The dark face of a waiter robot closes an opening in its ball-shaped head, about 194 mm wide and 140 high seen from the front, with its middle 13 mm below the head's centre. The head's skin there has an inner radius of 128.8 mm, and the face fits behind it with no edge in view. Seventeen light rods of 6.8 mm come through it from straight behind. From the head's centre, x sideways and z up, they lie at x = ±52 + 11k, z = 20 - 8|k|, with k from -2 to 2, and at (0, -68), (±11, -66), (±22, -61) and (±31, -54). It also carries the rods and their circuit board on three 12 mm posts behind it. It is wiped daily; 150 are made a year.

The face must be glossy, deep in colour and part of a ball. Blue acrylic sheet, 3 mm thick, brings its gloss and colour with it and needs no paint. Forming stretches it: down to its corners the face is a cap 74.6 mm deep and 116.7 mm in radius, with 1 + (74.6 / 116.7)² = 1.41 times the area of the flat sheet, so 3 mm thins to 2.1 mm on average, near the 2 mm drawn. Formed over a ball-shaped tool, it thins from the crown outward, so the wall differs round the lap: thicker at the top, thinner at the sides and corners. The tool's radius is set by the thickest wall measured round the lap of a first piece. There the face takes an outer radius of 128.6 mm, which leaves 0.2 mm for glue behind the head's skin; where the lap is thinner the gap is wider, so the glue must be a gap-filling one.

It is trimmed to 202 x 148 mm, 4 mm more than the opening on each side. That lap takes the bond and hides the cut edge, so the edge needs no polishing. The corners run out where the ball falls back to 54 mm ahead of the centre.

The 17 holes are drilled in a jig, all in one direction, because the rods enter together from behind. At 8 mm they leave 0.6 mm round each rod, room for the error of two separately made parts. The three posts are bonded to the plain inner face, so no screws show.

The model, in CadQuery:

```python
"""Visor, about the head's centre: x sideways, y up (the brief's z), z forward. Bonded behind the face's opening, which hides its edges."""

import cadquery as cq

BOND = 0.2
HEAD_R = 133
HEAD_WALL = 2
VISOR_SIZE = (194, 140)
VISOR_Z = -13
VISOR_WALL = 2
VISOR_LAP = 4
VISOR_BACK = 54
EYE_X = 52
EYE_Z = 20
EYE_STEP = (11, 8)
DOT_D = 8
SMILE = [(0, -68), (11, -66), (22, -61), (31, -54)]
DOTS = [(side * EYE_X + k * EYE_STEP[0], EYE_Z - abs(k) * EYE_STEP[1]) for side in (-1, 1) for k in range(-2, 3)] \
    + [(-x, z) for x, z in SMILE[:0:-1]] + SMILE
BAND_R = HEAD_R - HEAD_WALL - BOND
VISOR_R = BAND_R - HEAD_WALL - BOND

window = cq.Workplane("XY", origin=(0, VISOR_Z, VISOR_BACK)).box(
    *(side + 2 * VISOR_LAP for side in VISOR_SIZE), HEAD_R, centered=(True, True, False)
)
dots = cq.Workplane("XY").pushPoints(DOTS).circle(DOT_D / 2).extrude(HEAD_R)

result = (
    cq.Workplane("XY")
    .sphere(VISOR_R)
    .cut(cq.Workplane("XY").sphere(VISOR_R - VISOR_WALL))
    .rotate((0, 0, 0), (0, 1, 0), 90)
    .intersect(window)
    .cut(dots)
)
```
